Inside the hinge of a drone's folding arm, an electrical socket has to stay put while its plug is pushed in or pulled out by hand. The space for holding it is a round bore of 50.4 mm, bounded on one side by the end of a tube and on the other by a shoulder 3.6 mm away, both with 44 mm openings. The socket's body is 26 x 14 mm with round ends, its centre 10.5 mm below the bore's axis; two lips on it, 1 mm proud all round, stand 4 mm apart. The joint vibrates with the rotor and sees damp air from -10 to 40 °C. With six arms to an aircraft, 300 are needed each year.

Rubber lets one flat piece do the holding without a screw. I laser-cut a disc from 4 mm EPDM sheet, which stands damp and cold.

The disc is 0.4 mm thicker than its 3.6 mm space, so closing the joint squeezes it and stops it from turning or rattling. Its diameter is 50.8 mm, 0.4 mm over the bore, so it also grips at the rim. Sheet sold as 4 mm can be some 0.4 mm thin, which would leave no squeeze, so I measure it before cutting and use none under 3.8 mm.

The slot is 26 x 14 mm, the size of the socket's body, and lies 10.5 mm off centre. The rubber stretches over a 1 mm lip as the socket is pushed in; then the lips on both faces take the push and pull of the plug.

The part in FreeCAD (millimetres):

```python
"""Lead grip. A rubber disc, trapped between the tube's end and the shoulder, that holds the arm's socket. The bore's axis is Z, and -Y is down."""

import FreeCAD as App
import Part
from FreeCAD import Vector

TUBE_D = 50
SEAT_D = TUBE_D + 0.4
LEAD_GRIP_T = 4
LEAD_GRIP_SQUEEZE = 0.4
ARM_PLUG_SIZE = (26, 14)
ARM_PLUG_Z = -10.5


def plate(outline, holes, thickness):
    """A laser-cut plate on z = 0; holes are (x, y, diameter)."""
    flat = outline.extrude(Vector(0, 0, thickness))
    for x, y, d in holes:
        flat = flat.cut(Part.makeCylinder(d / 2, thickness, Vector(x, y, 0)))
    return flat


def slot(length, width, y):
    """The wire of a round-ended slot along X, centred on (0, y)."""
    r = width / 2
    x = length / 2 - r
    return Part.Wire([
        Part.LineSegment(Vector(-x, y - r, 0), Vector(x, y - r, 0)).toShape(),
        Part.Arc(Vector(x, y - r, 0), Vector(x + r, y, 0), Vector(x, y + r, 0)).toShape(),
        Part.LineSegment(Vector(x, y + r, 0), Vector(-x, y + r, 0)).toShape(),
        Part.Arc(Vector(-x, y + r, 0), Vector(-x - r, y, 0), Vector(-x, y - r, 0)).toShape(),
    ])


disc = Part.Wire(Part.makeCircle((SEAT_D + LEAD_GRIP_SQUEEZE) / 2))
outline = Part.Face([disc, slot(*ARM_PLUG_SIZE, ARM_PLUG_Z)], "Part::FaceMakerBullseye")

result = plate(outline, [], LEAD_GRIP_T)
Part.show(result)
```
